A folded channel of 1.5 mm sheet closes the underside of a lifting link. Its two sides are long and soft, and a steel bar swings past just 1 mm inside each of them. Something has to hold the sides at their distance near the middle of the link.

From the inside of the channel's floor: each side has a hole for an M4 screw, 11.5 mm up, the two opposite each other. The sides' inner faces are 134 mm apart. A cylinder passes overhead, its lowest line 18.5 mm above the floor, so the room round the holes' axis ends 7 mm above it. The swinging bars stay higher than that.

Expect a knee or a hand to press a side inward with about 200 N. 120 a year, indoors.

The sides must neither spread nor close in on the bars, so the part has to push and pull: a solid rod with a screw in each end.

Its length is the gap itself, 134 mm. I take 10 mm round 6061, which stays 2 mm under the cylinder and leaves 3 mm of metal round an M4 thread. Pressed with 200 N it carries 2.5 MPa over its full section, so strength decides nothing here.

A round rod can be finished entirely on the lathe: both ends faced square, chamfered 0.5 mm and tapped 10 mm deep. It also needs no particular position when it is screwed in.

The part in build123d (millimetres):

```python
"""Channel stay. The origin is at the middle of the rod, 11.5 mm above the channel's floor; z runs along the rod, from side to side."""

from collections import namedtuple
from math import hypot, radians, tan
from types import SimpleNamespace as Sizes
from build123d import *

LOWER_ANGLE = 41
UPPER_ANGLE = -4.5
PITCH = {3: 0.5, 4: 0.7, 5: 0.8, 6: 1, 8: 1.25, 10: 1.5, 12: 1.75}
LEAD = 0.5  # lead-in chamfer
SHEET = 1.5
BASE = Sizes(name="Base", d=70, D=100, B=13, outside=150, below=17, lip=20, bore=38, pilot=46, flange=116, flange_t=22,
             nut=(2, 83, 92, 12), stop_r=51, stop_at=180, pin=(10, 16, 7), swing=340, middle=-90, bolt=8, circle=130, clock=0, ring="RB7013", km="KM14")
ELBOW = Sizes(name="Elbow", d=50, D=80, B=13, outside=120, below=16, lip=16, bore=30, pilot=38, flange=116, flange_t=15,
              nut=(1.5, 61, 70, 11), stop_r=48, stop_at=90, pin=(10, 20, 5), swing=300, middle=-90, bolt=10, circle=100, clock=45, ring="RB5013", km="KM10")
WRIST = Sizes(name="Head", d=40, D=65, B=10, outside=90, below=13, lip=15, bore=26, pilot=34, flange=76, flange_t=12,
              nut=(1.5, 50, 58, 9), stop_r=31, stop_at=90, pin=(8, 18, 5), swing=200, middle=0, bolt=6, circle=78, clock=45, ring="RB4010", km="KM8")
for swivel in (BASE, ELBOW, WRIST):
    swivel.height = swivel.below + swivel.B + swivel.lip
    swivel.neck = swivel.d + 8
    swivel.top = swivel.height + 1 + swivel.flange_t
    swivel.seal_z = swivel.height - swivel.lip / 2
BASE.journal, BASE.buffer_r, ELBOW.journal, ELBOW.buffer_r = 86, 95, 76, 82
RING_T = 8
BUFFER_BLOCK = (34, 22, 20)
LOWER = Sizes(name="Lower", swivel=BASE, bore=100, half=57, ties=89, tie=10, spigot=8, notch=(36, 7), top=27, skirt=-71, floor=-119, corner=10,
              pivot=156, root=0, tip=110, crown=48, boss=24, needle=20, top_bolt=10, top_bolts=(-25, 55),
              tongue=74, dowel=(12, 24, 27), tongue_screws=(-10, 10), roof_end=72, floor_ends=(102, 62), angle=LOWER_ANGLE, low=-13, high=56)
UPPER = Sizes(name="Upper", swivel=ELBOW, bore=80, half=47, ties=72, tie=8, spigot=12, notch=(31, -3), top=11, skirt=-100, floor=-100, corner=3.5,
              pivot=123, root=45, tip=15, crown=48, boss=18, needle=12, top_bolt=6, top_bolts=(-28, 58),
              tongue=58, dowel=(10, 20, 19), tongue_screws=(0,), roof_end=64, floor_ends=(72, 82), angle=UPPER_ANGLE, low=-10, high=52)
PLATE, WASHER, PLAY = 8, 1, 0.1
FORK_BRIDGE, FORK_ENDS = 18, (-35, 65)
for module in (LOWER, UPPER):
    module.cheek = module.half - PLATE  # inner face of the cheeks
    module.shoulder = (FORK_ENDS[1], module.crown - FORK_BRIDGE - 4)
    module.fork = module.cheek - WASHER - PLAY  # outer face of the forks
    module.bar = module.half + 1  # inner face of the parallel bars
    module.channel = module.bar + PLATE + 1  # inner face of the channel
    module.cover = module.channel + SHEET + 0.5  # inner face of the cover
STAY_D = 10
Z = Vector(0, 0, 1)
SIDES = (1, -1)
Bore = namedtuple("Bore", "kind at along d depth through sink step pitch")


def chamfered(profile):
    """The corners of a turned profile of (radius, z) and (radius, z, chamfer)."""
    out = []
    for before, p, after in zip(profile[-1:] + profile, profile, profile[1:] + profile[:1]):
        for q in (before, after) if len(p) == 3 else ():
            share = p[2] / hypot(q[0] - p[0], q[1] - p[1])
            out.append((p[0] + (q[0] - p[0]) * share, p[1] + (q[1] - p[1]) * share))
        out += [p] * (len(p) == 2)
    return out


def half_section(profile):
    return Face(Wire.make_polygon([(r, 0, z) for r, z in chamfered(profile)]))


def tapped(at, along, m, depth, through=False, sink=0, pitch=0):
    return Bore("tap", Vector(at), Vector(along), m, depth, through, sink, None, pitch or PITCH[m])


def core(hole):
    """Diameter and full depth of the drill that opens a hole."""
    if hole.kind == "tap":
        return round((hole.d - hole.pitch) * 20) / 20, hole.depth + round(2.5 * hole.pitch + 0.4)
    return (round(hole.d) - 0.25, hole.depth + 0.5) if hole.kind == "ream" else (hole.d, hole.depth)


def make_holes(holes):
    """Cuts the holes into the piece that is being built."""
    cutters = []
    for h in holes:
        r, (d, depth) = h.d / 2, core(h)
        mouth = [(h.sink / 2, 0), (r, (h.sink - h.d) / 2)] if h.sink else [(r, 0)]
        if h.step:
            mouth = [(h.step[0] / 2, 0), (h.step[0] / 2, h.step[1]), (r, h.step[1])]
        pilot = [(d / 2, h.depth), (d / 2, depth)] * (h.kind != "drill")
        end = [(0, h.depth)] if h.through else [*pilot, (0, depth + d / 2 / tan(radians(59)))]
        cutter = Solid.revolve(half_section([(0, 0), *mouth, (r, h.depth), *end]), 360, Axis.Z)
        cutters.append(Plane(h.at, z_dir=h.along) * cutter)
    add(cutters, mode=Mode.SUBTRACT)


BASE.buffer_z = BASE.height + WASHER + RING_T + BUFFER_BLOCK[2] / 2
ELBOW.buffer_z = ELBOW.height - RING_T - BUFFER_BLOCK[2] / 2


def stay_profile(half):
    return [(0, -half), (STAY_D / 2, -half, LEAD), (STAY_D / 2, half, LEAD), (0, half)]


def stay_holes(half):
    return [tapped((0, 0, side * half), -Z * side, 4, 10) for side in SIDES]


half = LOWER.channel

with BuildPart() as stay:
    revolve(half_section(stay_profile(half)), Axis.Z)
    make_holes(stay_holes(half))

result = stay.part
```
